- Job: one of two bonded halves of a robot arm's forearm, from the elbow joint to a smaller roll joint.
- Datum: centre of the elbow's seam, with z along the elbow axis into the link. The roll joint's seam is centred at x = 123.3, z = 7 mm, its axis along x. The halves meet in the xz plane; this one is on the -y side.
- Elbow ring: 82 mm outside up to 11 mm from the seam, then a 77.4 mm spigot to 21 mm, with a 5.2 mm hole at 16 mm.
- Roll ring: 64 mm outside up to 9.2 mm, then a 60.2 mm spigot to 19 mm, with a 5.2 mm hole at 14.2 mm. Both holes face this half.
- The other half's rim carries a tongue 0.9 mm wide and 1 mm high.
- The elbow's housing, 74.5 mm across, and its boards reach 26 mm in. The roll motor reaches 38 mm back from its seam. A flat cable joins them along the middle.
- Load: 30 Nm peak about the elbow axis. Painted, drip-proof, 200 a year.

Two rings of different size, square to each other, ask for a sculpted transition. PA6-GF30, injection moulded, gives that shape with a 2.6 mm wall, which thins to 2.2 mm over the elbow ring's spigot and to 1.8 mm over the roll ring's.

- The section shrinks from 82 mm round to 64 mm round. Between them it is shallowest, about 32 mm deep by 68 mm wide, where 30 Nm gives about 6 MPa.
- The half parts along the link's widest line and needs no slides. A 5 mm peg at each mouth points along the mould's pull and sits 0.9 mm deep in its ring.
- Each rim has a groove 1.1 mm wide and 1.2 mm deep, which leaves 0.1 mm on each side of the other half's tongue for adhesive.
- One rib at x = 66 mm stiffens the skin between the two actuators. It begins 24 mm from the parting plane and leaves the cable's way open.
- The gate is at the small mouth, in a 0.6 mm pocket in the end face, so that what remains of it stays clear of the ring.

The model, in build123d:

```python
"""Upper forearm shell."""

import math
from dataclasses import dataclass
from functools import cache
from build123d import *

FOREARM, FOREARM_ASIDE = 123.3, 7


@dataclass(frozen=True)
class Size:
    name: str
    d: float  # actuator seat
    shell: float  # link shell at the joint
    band: tuple  # diameter, width
    collar: float  # length of the connecting ring that the band covers
    ring_l: float
    spigot: float  # where the ring is bonded into the shell
    pegs: int  # holes in the spigot for the shell's pegs
    screw: tuple  # radial screws: thread, length
    screws: int  # in each row and bolt circle
    row: float
    pin_l: float
    body_l: float  # gear housing behind the seam
    seal: float  # bore of the seam's O-ring
    root: float  # gear housing under the output bearing
    mouth: float  # output housing's shoulder for that bearing
    bearing: tuple  # thin section, four-point contact: bore, outside, width
    nut_z: float
    neck: int  # the bearing nut's thread
    neck_bore: float
    rim_pcd: float
    gear: int  # strain wave frame size: pitch circle in tenths of an inch
    ratio: int
    spline: tuple  # circular spline: outside, width, bolt circle, screw length
    boss: tuple  # cup's boss: outside, bore, bolt circle, screw thread
    plate_t: float
    motor: tuple  # stator outside, stator bore, rotor outside, rotor bore, end winding, slots, poles
    nose: float  # motor housing's pilot
    flange_pcd: float
    spoke: tuple  # flexure: hub, inside of the rim, spoke width
    rated: float
    peak: float
    speed: float

    @property
    def r(self):
        return self.d / 2

    @property
    def pitch_d(self):
        return self.gear * 2.54

    @property
    def spline_z(self):
        return SPLINE_BACK + self.spline[1]

    @property
    def bearing_z(self):
        return self.nut_z - self.bearing[2]

    @property
    def neck_z(self):
        return self.nut_z + NUT_T + NECK_PROUD

    @property
    def out_z(self):
        return self.neck_z + TRACK_T + TRACK_GAP

    @property
    def cup_r(self):
        return 0.4905 * self.pitch_d

    @property
    def head_r(self):
        return self.neck_bore / 2 + 2.2

    @property
    def first(self):
        return 180 / self.screws


LARGE = Size("Large", d=74.5, shell=82, band=(88, 23), collar=11, ring_l=21, spigot=77.4, pegs=2, screw=(4, 10), screws=8, row=6, pin_l=5, body_l=18,
             seal=64, root=59.6, mouth=60.6, bearing=(50.8, 63.5, 6.35), nut_z=15.5, neck=50, neck_bore=44.8, rim_pcd=69,
             gear=17, ratio=136, spline=(60, 6, 54, 12), boss=(28, 11, 21, 3), plate_t=2,
             motor=(50, 35, 33.8, 26, 4, 18, 20), nose=60, flange_pcd=66.4, spoke=(28.5, 42, 4), rated=12, peak=30, speed=36)
SMALL = Size("Small", d=58, shell=64, band=(70.5, 19.5), collar=9.2, ring_l=19, spigot=60.2, pegs=4, screw=(3, 8), screws=6, row=5, pin_l=4, body_l=17,
             seal=46, root=43.4, mouth=44.8, bearing=(38.1, 47.625, 4.762), nut_z=14.1, neck=37, neck_bore=29.8, rim_pcd=52.5,
             gear=11, ratio=110, spline=(40, 5, 35, 10), boss=(19.5, 7, 14, 2.5), plate_t=1.5,
             motor=(40, 25.5, 24.7, 17, 3.6, 12, 14), nose=45, flange_pcd=50.2, spoke=(20, 41, 3), rated=3.6, peak=7, speed=48)
PEG_D, PEG_H, PEG_Z = 5, 0.9, 5  # each half shell's peg in the ring's spigot, so far past the collar
NUT_T = 2.5
NECK_PROUD = 0.3
TRACK_T = 0.8
TRACK_GAP = 0.5
SPLINE_BACK = -5
WALL, BOND = 2.6, 0.1
PAST = 2  # the lofts run so far past each mouth
TONGUE_W, TONGUE_H, RIB_T, RIB_H, DRAFT = 0.9, 1, 1.6, 12, 1
GATE_POCKET = (10, 0.6)  # in a mouth's end face, at the crown and under the band: the gate's vestige stays clear of the ring, and the adhesive fills the rest
FOREARM_ROWS = [
    (41, 9, -41, 9, 41, 2), (41, 12.5, -41, 22, 41, 2), (41.1, 15, -37, 33.5, 41, 2), (42, 17, -24, 42, 40.8, 2), (43.5, 18, 0, 45, 39.6, 2.05),
    (47, 17.5, 28, 44, 36.4, 2.1), (55, 10, 50, 42, 34.2, 2.1), (68, -7, 67, 40.5, 32.8, 2.05), (82, -20, 82, 39.5, 32.2, 2), (96, -24.8, 96, 39.1, 32, 2),
    (106, -25, 106, 39, 32, 2), (116.1, -25, 116.1, 39, 32, 2)]
FOREARM_RIB = 66
SEAT_T = 4.4
UP = (Align.CENTER, Align.CENTER, Align.MIN)
DOWN = (Align.CENTER, Align.CENTER, Align.MAX)


def sin(a):
    return math.sin(math.radians(a))


def cos(a):
    return math.cos(math.radians(a))


def tan(a):
    return math.tan(math.radians(a))


def faired(rows, pitch=9):
    """Rows at even steps, on curves that pass through the given ones and never overshoot them."""
    rows = [(*r, 0)[:7] for r in rows]
    steps = [max(math.dist(a[0:2], b[0:2]), math.dist(a[2:4], b[2:4]), abs(a[4] - b[4])) for a, b in zip(rows, rows[1:])]
    rates = [[(v - u) / h for u, v in zip(a, b)] for a, b, h in zip(rows, rows[1:], steps)]
    slopes = [rates[0], *([2 * p * q / (p + q) if p * q > 0 else 0 for p, q in zip(a, b)] for a, b in zip(rates, rates[1:])), rates[-1]]
    out, count = [], max(round(sum(steps) / pitch), 22)
    for i in range(count + 1):
        s, k = i * sum(steps) / count, 0
        while k < len(steps) - 1 and s > steps[k]:
            s, k = s - steps[k], k + 1
        t, h = s / steps[k], steps[k]
        out.append([(1 + 2 * t) * (1 - t) ** 2 * a + t * (1 - t) ** 2 * h * p + t * t * (3 - 2 * t) * b + t * t * (t - 1) * h * q
                    for a, b, p, q in zip(rows[k], rows[k + 1], slopes[k], slopes[k + 1])])
    return out


def section_points(px, pz, qx, qz, half, n, dip, count=16):
    """One section from rim to rim on the +y side, and one point past the parting at each end."""
    points = []
    for k in range(-1, count + 2):
        c, s = cos(180 * k / count), sin(180 * k / count)
        r = (abs(c) ** n + abs(s) ** n) ** (-1 / n)
        u = r * c
        points.append(Vector((px + qx) / 2 + u * (px - qx) / 2, half * r * s * (1 - dip * math.exp(-(u / 0.42) ** 2)), (pz + qz) / 2 + u * (pz - qz) / 2))
    return points


def net(rows, depth=0.0):
    """The points of the skin, or of the surface that lies depth under it."""
    grid = [section_points(*row) for row in faired(rows)]
    if not depth:
        return grid
    out, last = [], len(grid) - 1
    for i, line in enumerate(grid):
        middle, moved = (line[1] + line[-2]) / 2, []
        for k, p in enumerate(line):
            normal = (grid[min(i + 1, last)][k] - grid[max(i - 1, 0)][k]).cross(line[min(k + 1, len(line) - 1)] - line[max(k - 1, 0)]).normalized()
            moved.append(p - normal * depth * math.copysign(1, normal.dot(p - middle)))
        if i in (0, last):  # the end sections stay flat
            square = (line[1] - line[-2]).cross(Vector(0, 1, 0)).normalized()
            level = sum((p - middle).dot(square) for p in moved) / len(moved)
            moved = [p + square * (level - (p - middle).dot(square)) for p in moved]
        out.append(moved)
    return out


def lofted(rows, depth=0.0, side=1):
    """The solid inside the skin on one side of the parting plane."""
    wires = []
    for line in net(rows, depth):
        line = [Vector(p.X, side * p.Y, p.Z) for p in line]
        wires.append(Wire([Edge.make_spline(line, parameters=list(range(len(line)))), Edge.make_line(line[-1], line[0])]))
    return Solid.make_loft(wires)


def parting(side):
    return Plane(origin=(0, 0, 0), x_dir=(1, 0, 0), z_dir=(0, side, 0))


def rim_strip(rows, rim, span, width):
    """A strip along the middle of the inner (1) or outer (-2) rim, over a span of its length."""
    sides = [[Vector(line[rim].X, 0, line[rim].Z) for line in net(rows, WALL / 2 + way * width / 2)] for way in (-1, 1)]
    a, b = (points[round(span[0] * (len(points) - 1)):round(span[1] * (len(points) - 1)) + 1] for points in sides)
    return Face(Wire([Edge.make_spline(a), Edge.make_line(a[-1], b[-1]), Edge.make_spline(b[::-1]), Edge.make_line(b[0], a[0])]))


def rib(plane, side, low):
    """A drafted rib in that plane, which stands down to low above the parting."""
    y, tall = Vector(0, side, 0), 50
    wide = RIB_T / 2 + tall * tan(DRAFT / 2)
    corners = [plane.origin + plane.z_dir * t + y * h - plane.x_dir * 70 for t, h in ((-RIB_T / 2, low), (RIB_T / 2, low), (wide, low + tall), (-wide, low + tall))]
    return Solid.extrude(Face(Wire.make_polygon(corners)), plane.x_dir * 140)


@dataclass(frozen=True)
class Half:
    """What a half shell and its mould are made of."""
    outside: Part
    inside: Part  # the room, with the ring seats
    tongues: tuple
    side: int
    mouths: list
    gate: Plane  # on the floor of the gate's pocket, at the bore


def end_face(place, size, side):
    """Where a half shell ends at a ring: x toward its crown, z into the link."""
    return Plane(origin=(place * Pos(0, 0, size.collar)).position, x_dir=(0, side, 0), z_dir=Plane(place).z_dir)


def half_shell(rows, mouths, side, tongues=(), grooves=(), ribs=(), seats=(), gate_mouth=0):
    """mouths: (place, size) of each connecting ring, z into the link."""
    gate = Plane(end_face(*mouths[gate_mouth], side).location * Pos(mouths[gate_mouth][1].spigot / 2 + BOND, 0, GATE_POCKET[1]))
    with BuildPart() as outside:
        add(lofted(rows, 0, side))
        split(bisect_by=parting(side))
        for place, size in mouths:
            with Locations(place * Pos(0, 0, size.collar)):
                Cylinder(size.shell / 2 + 1.5, 2 * PAST, align=DOWN, mode=Mode.SUBTRACT)
        with Locations(gate):
            Box(3 * WALL, GATE_POCKET[0], PAST, align=DOWN, mode=Mode.SUBTRACT)
        for place in seats:
            split(bisect_by=Plane(place), keep=Keep.BOTTOM)
    with BuildPart() as inside:
        add(lofted(rows, WALL, side))
        for place in seats:
            split(bisect_by=Plane(place * Pos(0, 0, -SEAT_T) * Rot(-math.copysign(DRAFT, place.position.X), 0, 0)), keep=Keep.BOTTOM)
        for plane, low in ribs:
            add(rib(plane, side, low), mode=Mode.SUBTRACT)
        for place, size in mouths:
            with Locations(place * Rot(0, 0, -90 * side)):
                Cylinder(size.spigot / 2 + BOND, size.ring_l + 0.3, align=UP)
            with Locations(Plane(origin=(place * Pos(0, 0, size.collar + PEG_Z)).position + Vector(0, side * (size.spigot / 2 - PEG_H), 0), z_dir=(0, side, 0))):
                Cone(PEG_D / 2 - 0.1, PEG_D / 2, 2 * PEG_H, align=UP, mode=Mode.SUBTRACT)  # the peg that clocks and locks the ring
        for rim, span in grooves:
            extrude(rim_strip(rows, rim, span, TONGUE_W + 2 * BOND), TONGUE_H + 2 * BOND, dir=(0, side, 0), both=True)
    raised = tuple(extrude(rim_strip(rows, rim, (a, b), TONGUE_W), TONGUE_H, dir=(0, -side, 0)) for rim, (a, b) in tongues)
    return Half(outside.part, inside.part, raised, side, mouths, gate)


TO_AXIS_4 = Pos(FOREARM, 0, FOREARM_ASIDE) * Rot(0, 90, 0)
FLIP = Rot(180, 0, 0)
INNER_RIM, OUTER_RIM = 1, -2


def handed(side, strips):
    """The tongue is on the +y half, the groove in the other; the groove runs one section further."""
    return dict(tongues=strips) if side > 0 else dict(grooves=[(rim, (a - 0.04, b + 0.04)) for rim, (a, b) in strips])


@cache
def forearm_half(side):
    ribs = [(Plane(origin=(FOREARM_RIB, 0, 0), x_dir=(0, 0, 1), z_dir=(1, 0, 0)), 2 * RIB_H)]
    return half_shell(FOREARM_ROWS, [(Location(), LARGE), (TO_AXIS_4 * FLIP, SMALL)], side, ribs=ribs, gate_mouth=1, **handed(side, [(INNER_RIM, (0.6, 0.86)), (OUTER_RIM, (0.16, 0.86))]))


half = forearm_half(-1)

with BuildPart() as shell:
    add(half.outside)
    add(half.inside, mode=Mode.SUBTRACT)
    for tongue in half.tongues:
        add(tongue)

result = shell.part
```
